The mower's 20 kg battery lies on a flat steel tray under a strap. When the machine works across a 40° slope, the pack wants to slide endways beneath that strap. Something must stop it at each end.

Datum is the battery's end face. Two M5 threads in the tray floor lie 16.5 mm out from it, 50 mm apart. At the tighter end, the tray's side wall is 33 mm from the datum. The battery rests on a 3 mm rubber mat; its plastic case has flat ends, 220 mm wide and 170 mm high.

Reckon with 250 N, which is twice the slope's pull, to cover jolts. The pack must come out from above after its screws are undone. It can get damp there. 400 a year.

A folded angle is enough: an upright against the battery and a foot screwed to the tray, pointing away from the pack so that its screws can be reached from above. It is laser cut from 2 mm DC01 and bent once.

The foot is 28 mm long, which fits the 33 mm in front of the tray's wall. The upright is 40 mm high. The mat takes up 3 mm of that, so it covers the lowest 37 mm of the case. Its width of 80 mm spreads the push on the plastic.

With 250 N at the middle of the contact, about 20.5 mm above the middle of the foot's sheet, the moment is 5.1 N m. The weakest section is the foot at its two holes, with about 115 MPa.

The upright is set 0.5 mm from the battery. The 6.5 mm holes give the M5 screws 0.75 mm of play each way, so the fitter can push it up to the pack before tightening. It is tumbled and powder coated.

CAD program (build123d, mm):

```python
"""Battery chock. y = 0 is the upright's face toward the battery, 0.5 mm out from the battery's end face; y points away from the pack, and z = 0 is the tray's floor."""

from math import cos, radians, sin, tan
from build123d import *

SHEET = 2
CLEAR = {3: 3.4, 5: 5.5, 6: 6.6, 8: 9, 10: 11}
BATTERY = (340, 220, 170)
STRAP_W = 80
STRAP_FOOT = 28
STRAP_SCREWS = (50, BATTERY[1] + 2 * SHEET + STRAP_FOOT + 4)
CHOCK_H = 40


def row(pitch, count):
    return [(k - (count - 1) / 2) * pitch for k in range(count)]


def rod(d, z0, z1, places=((0, 0),), plane=Plane.XY, mode=Mode.ADD):
    with BuildSketch(plane.offset(z0)) as section:
        with Locations(*places):
            Circle(d / 2)
    extrude(section.sketch, z1 - z0, mode=mode)


def bore(d, z0, z1, places=((0, 0),), plane=Plane.XY):
    rod(d, z0, z1, places, plane, Mode.SUBTRACT)


def setback(t, r, angle):
    return (r + t if angle > 0 else r) * tan(radians(abs(angle)) / 2)


def leaf(plane, outline, t):
    """A flat of sheet that lies under the plane."""
    with BuildSketch(plane) as flat:
        Polygon(*outline, align=None)
    extrude(flat.sketch, t, dir=-plane.z_dir)


def bend(edge, length, t, r, angle):
    """Bends the sheet under edge about its x, downward for a positive angle; gives the plane of the next flat."""
    a, depth = radians(angle), r + t if angle > 0 else -r
    centre = edge.origin - edge.z_dir * depth
    with BuildSketch(Plane(edge.origin - edge.z_dir * (t / 2), edge.x_dir, edge.y_dir)) as section:
        Rectangle(length, t)
    revolve(section.sketch, Axis(centre, edge.x_dir * (-1 if angle > 0 else 1)), abs(angle))
    normal = edge.z_dir * cos(a) + edge.y_dir * sin(a)
    return Plane(centre + normal * depth, edge.x_dir, normal)


def ahead(plane, run):
    return Plane(plane.origin + plane.y_dir * run, plane.x_dir, plane.z_dir)


def folded(start, width, t, r, legs, angles, bent=0):
    """A strip along start's y; legs are measured to the sharp corners of its upper face."""
    backs = [bent, *(setback(t, r, a) for a in angles), 0]
    for k, leg in enumerate(legs):
        flat = leg - backs[k] - backs[k + 1]
        leaf(start, [(-width / 2, 0), (width / 2, 0), (width / 2, flat), (-width / 2, flat)], t)
        if k < len(angles):
            start = bend(ahead(start, flat), width, t, r, angles[k])


with BuildPart() as chock:
    folded(Plane((0, STRAP_FOOT, 0), (1, 0, 0), (0, 0, -1)), STRAP_W, SHEET, SHEET, [STRAP_FOOT, CHOCK_H], [90])
    bore(CLEAR[5] + 1, 0, SHEET, [(x, STRAP_FOOT / 2 + SHEET) for x in row(STRAP_SCREWS[0], 2)])

result = chock.part
```
